A brushless motor for a model aircraft needs its fixed part, which holds the stator and the bearings. Heights count from the flat plastic pad below it. Four M3 screws come up through the pad on crossed diagonals of 16 and 19 mm and reach 3.5 mm above it. The stator has a 10 mm bore and lies from 6.5 to 18.5 mm. Two 3 x 8 x 4 mm ball bearings carry the shaft, whose shoulder rests on the upper one at 18.5 mm and whose clip and shim lie just under the lower one, at 2 mm. A 27 mm ring turns round the stator, with its lower edge at 4.5 mm. Three 1.7 mm leads leave to one side and cooling air must get in. The rotor pulls up with 7.7 N and reacts with 0.15 N m. Yearly need: 120,000.

Both bearing seats and the stator's seat must share one axis, so the base is turned from aluminium 6061 bar, then milled and anodised with the seats masked.

The 27 mm flange is 4 mm thick. It gives the M3 screws 3.5 mm of thread and stays 0.5 mm below the turning ring. A 9.96 mm tube takes the stator, which is bonded on above a shoulder at 6.5 mm. The bearings sit at the tube's two ends, 12.5 mm between centres, against a 6.8 mm waist. The lower one bears the rotor's pull against that waist. The tube's wall is about 1 mm round the upper bearing.

Two crossed channels, 6.5 mm wide and 2 mm deep, run under the flange. They lead air in from the rim to three 5 mm windows, since the pad closes most of the underside. A fourth opening, a slot through the rim, lets the leads out.

CAD program (CadQuery, mm):

```python
"""Motor base."""

import math
import cadquery as cq

MOTOR_SCREW_SPANS = (16, 19)  # the 16 x 19 mm M3 pattern of 22-size motors
MOTOR_D, BASE_T, BASE_CHANNEL, BASE_CHANNEL_DEPTH = 27, 4, 6.5, 2
BASE_WINDOW, BASE_WINDOW_AT, BASE_SHOULDER_D, BASE_TUBE_D, BASE_WAIST_D = 5, 9.5, 11.5, 9.96, 6.8
STATOR_H = 12
STATOR_Z = 6.5
STATOR_TOP = STATOR_Z + STATOR_H
BEARING_D = 8
BEARING_W = 4
BEARING_SEAT = BEARING_D - 0.008
BEARING_ZS = (BASE_CHANNEL_DEPTH, STATOR_TOP - BEARING_W)
LOW = (True, True, False)


def polar(radius, angle):
    return radius * math.cos(math.radians(angle)), radius * math.sin(math.radians(angle))


def turning(points):
    """A round piece, from the (radius, z) points of its half section."""
    return cq.Workplane("XZ").polyline(points).close().revolve(360, (0, 0, 0), (0, 1, 0))


MOTOR_HOLES = [polar(MOTOR_SCREW_SPANS[k % 2] / 2, 45 + 90 * k) for k in range(4)]
LEAD_IN = 0.3


def base_section():
    rim, shoulder, tube, seat, waist, c = MOTOR_D / 2, BASE_SHOULDER_D / 2, BASE_TUBE_D / 2, BEARING_SEAT / 2, BASE_WAIST_D / 2, LEAD_IN
    outside = [(rim - 0.8, 0), (rim, 0.8), (rim, BASE_T), (shoulder, BASE_T), (shoulder, STATOR_Z), (tube, STATOR_Z), (tube, STATOR_TOP - c), (tube - c, STATOR_TOP)]
    low, high = BEARING_ZS[0] + BEARING_W, BEARING_ZS[1]
    return outside + [(seat + c, STATOR_TOP), (seat, STATOR_TOP - c), (seat, high), (waist, high), (waist, low), (seat, low), (seat, BEARING_ZS[0]), (seat + c, BEARING_ZS[0] - c), (seat + c, 0)]


channel = cq.Workplane("XY").box(MOTOR_D + 2, BASE_CHANNEL, BASE_CHANNEL_DEPTH, centered=LOW)
windows = cq.Workplane("XY").polarArray(BASE_WINDOW_AT, -90, 180, 3).circle(BASE_WINDOW / 2).extrude(BASE_T)
# The leads leave toward the middle of the aircraft
lead_slot = (
    cq.Workplane("XY")
    .center(-MOTOR_D / 2, 0)
    .slot2D(2 * (MOTOR_D / 2 - BASE_WINDOW_AT) + BASE_CHANNEL, BASE_CHANNEL)
    .extrude(BASE_T)
)
screw_holes = cq.Workplane("XY").pushPoints(MOTOR_HOLES).circle(3 / 2).extrude(BASE_T)

base = (
    turning(base_section())
    .cut(channel)
    .cut(channel.rotate((0, 0, 0), (0, 0, 1), 90))
    .cut(windows)
    .cut(lead_slot)
    .cut(screw_holes)
)

result = base
```
